- Closes the lower end of an upright oil separator and stands it on a cabinet's floor.
- The vessel's shell is a mild steel tube, 55 mm outside and 50 mm bore, cut square. Datum: its lower end and axis.
- One M8 bolt comes up through the floor on the axis and reaches 8 mm beyond it.
- Oil collects on the closure. A 3.18 mm drain pipe, 21.5 mm off the axis, ends 12 mm above the datum and needs at least 5 mm free below it.
- A filter element hangs down to 47 mm above the datum.
- Inside: helium and oil at up to 2.4 MPa, with a factor of three on yield. No leak is allowed, at the bolt least of all.
- Yearly need: 300.

The bolt must hold without opening a path for helium, so its thread has to be blind. M8 wants 10 mm of thread and a 13 mm drilling. A plain end plate that thick would be heavy and would crowd the drain pipe. I make the plate 9 mm and add a central boss, 22 mm across and 17 mm high in all, which leaves 4 mm of solid steel over the hole's full width and 2 mm over the drill's point. Across a 6.8 mm hole those 2 mm see only about 1.24 × 2.4 × 3.4²/2² = 9 MPa.

The part is turned from S235 bar, which welds to the shell. Its 5 mm rim matches the tube's 55 mm outside. A 49.4 mm spigot enters the bore with 0.6 mm of play and centres the shell for welding.

Under 2.4 MPa the flat plate sees about 1.24 × 2.4 × 25²/9² = 23 MPa, a tenth of the yield. The plate's face lies 4 mm inside the tube, so the drain pipe keeps 8 mm above it, and the boss is well clear of the pipe.

The part in build123d (millimetres):

```python
"""Separator foot. z = 0 is its underside, on the floor; the brief's datum, the shell's lower end, lies at z = 5."""

from build123d import *

SEPARATOR_D = 55
SHELL_WALL = 2.5
HEAD_RIM = 5
HEAD_T = 9
BOSS_D = 22
BOSS_H = 17
SPIGOT_PLAY = 0.6
FOOT_THREAD = 10
THROAT_D = 4.5
SOCKET = 6
SOCKET_D = 6.5


def turned(profile, flats=None, sides=6):
    """A profile of (diameter, z) revolved, from round bar or from bar with flats."""
    with BuildPart() as part:
        with BuildSketch(Plane.XZ):
            Polygon(*[(d / 2, z) for d, z in profile], align=None)
        revolve(axis=Axis.Z)
        if flats:
            with BuildSketch():
                RegularPolygon(flats / 2, sides, major_radius=False, rotation=45 * (sides == 4))
            extrude(amount=60, both=True, mode=Mode.INTERSECT)
    return part.part


def rod(d, z0, z1, bore=0):
    return turned([(bore, z0), (d, z0), (d, z1), (bore, z1)])


def head_profile(d):
    """Rim, spigot and boss of a vessel's end."""
    spigot = d - 2 * SHELL_WALL - SPIGOT_PLAY
    return [(d - 1, 0), (d, 0.5), (d, HEAD_RIM), (spigot, HEAD_RIM), (spigot, HEAD_T - 0.5), (spigot - 1, HEAD_T),
            (BOSS_D, HEAD_T), (BOSS_D, BOSS_H - 0.5), (BOSS_D - 1, BOSS_H)]


def braze_socket(depth, d=SOCKET_D, bore=THROAT_D):
    """A pipe's socket from z = 0 upward, and the passage beyond it."""
    return turned([(0, 0), (d, 0), (d, SOCKET), (bore, SOCKET), (bore, depth), (0, depth)])


def head(d, sockets=()):
    with BuildPart() as part:
        add(turned([(0, 0), *head_profile(d), (0, BOSS_H)]))
        for socket in sockets:
            add(Pos(*socket) * braze_socket(BOSS_H), mode=Mode.SUBTRACT)
    return part.part


d = SEPARATOR_D

with BuildPart() as foot:
    add(head(d))
    add([rod(8, 0, FOOT_THREAD), rod(6.8, 0, FOOT_THREAD + 3)], mode=Mode.SUBTRACT)

result = foot.part
```
